- Insulates the winding from the iron in one slot of a servo motor's stator.
- Slot section, as distance from the shaft axis and half width: mouth 13.5 to 14.4 at ±1.2 mm; shoulders 14.76 at ±2.71; outer corners 20.12 at ±4.66; middle of the floor 21.82. Corners are rounded 0.5 mm.
- The stack is 74.9 mm long. At each end a 1.2 mm insulator has the same opening; beyond it the coils run straight until 3 mm past the stack, then bend away.
- Two coil sides lie in the slot, each of 30 turns of 0.56 mm wire, laid in through the mouth by a needle that needs 1.6 mm.
- After winding, a wedge is pushed in behind the tooth tips, over the liner's whole length. Its head, 4.4 mm wide and 0.8 mm thick, lies on the liner and keeps the wire back from the mouth.
- DC link up to 700 V; at least 3 mm over any surface from wire to iron.
- Winding up to 155 °C, later impregnated.
- 72,000 a year, nine to a motor.

Copper needs the slot's room, so the barrier should be thin, and the edges are where voltage creeps round. I use 0.35 mm polyester film faced with aramid paper on both sides, which stands the heat and takes up resin. It is creased to the slot's section and cut to length, so no mould is needed.

The liner follows the slot wall all round and stays open only at the mouth. It is 80.9 mm long, standing 3 mm out of the stack at each end. The path from wire over the film's edge to iron is then 3 mm plus the film's thickness. It stops where the coils begin to bend, so they don't fold it.

At the mouth, two lips reach 0.7 mm in between the tooth tips. They cover the corners that wire would scrape during winding, and leave 1.7 mm between them for the 1.6 mm needle.

A wire lying at the mouth would be only about 1 mm from iron: the lip's 0.7 mm plus the film's thickness. The wedge prevents that. From the wire, the path then runs 0.8 mm along the wedge's side, 2.16 mm along the film to the lip's edge and 0.35 mm over that edge, 3.3 mm in all. So every slot must have its wedge before the winding is put under voltage.

The model, in build123d:

```python
"""Slot liner."""

import math
from build123d import *

SHEET_T = 0.35
SHEETS = 214
STACK_L = SHEETS * SHEET_T
STATOR_ID = 27
TEETH, TOOTH_W, SLOT_IN, SLOT_OUT, SLOT_MOUTH, TIP_H, SLOT_R = 9, 5, 14.8, 20.5, 2.4, 0.9, 0.5
TOOTH_PITCH = 360 / TEETH
LINER_T, LINER_PAST, LINER_LIP = 0.35, 3, 0.7  # the lips reach into the slot's mouth


def tan(degrees):
    return math.tan(math.radians(degrees))


def slot_side():
    """One side of the slot that lies along +x: the edge of its mouth, the roots of tip and tooth, and the middle of its floor."""
    on_tooth = lambda x, y: Vector(x, y).rotate(Axis.Z, -TOOTH_PITCH / 2)
    mouth = Vector(STATOR_ID / 2 + TIP_H, -SLOT_MOUTH / 2)
    return [mouth, on_tooth(SLOT_IN, TOOTH_W / 2), on_tooth(SLOT_OUT, TOOTH_W / 2), on_tooth(SLOT_OUT, SLOT_OUT * tan(TOOTH_PITCH / 2))]


def liner_corners():
    """The corners of the liner's outer face, from one lip round to the other."""
    mouth, tip, root, floor = slot_side()
    side = [mouth - Vector(LINER_LIP, 0), mouth, tip, root]
    return [*side, floor, *[Vector(p.X, -p.Y) for p in side[::-1]]]


with BuildPart() as liner:
    with BuildSketch(Plane.XY.offset(-LINER_PAST)):
        with BuildLine():
            FilletPolyline(*liner_corners(), radius=SLOT_R)
            offset(amount=LINER_T, side=Side.LEFT)
        make_face()
    extrude(amount=STACK_L + 2 * LINER_PAST)

result = liner.part
```
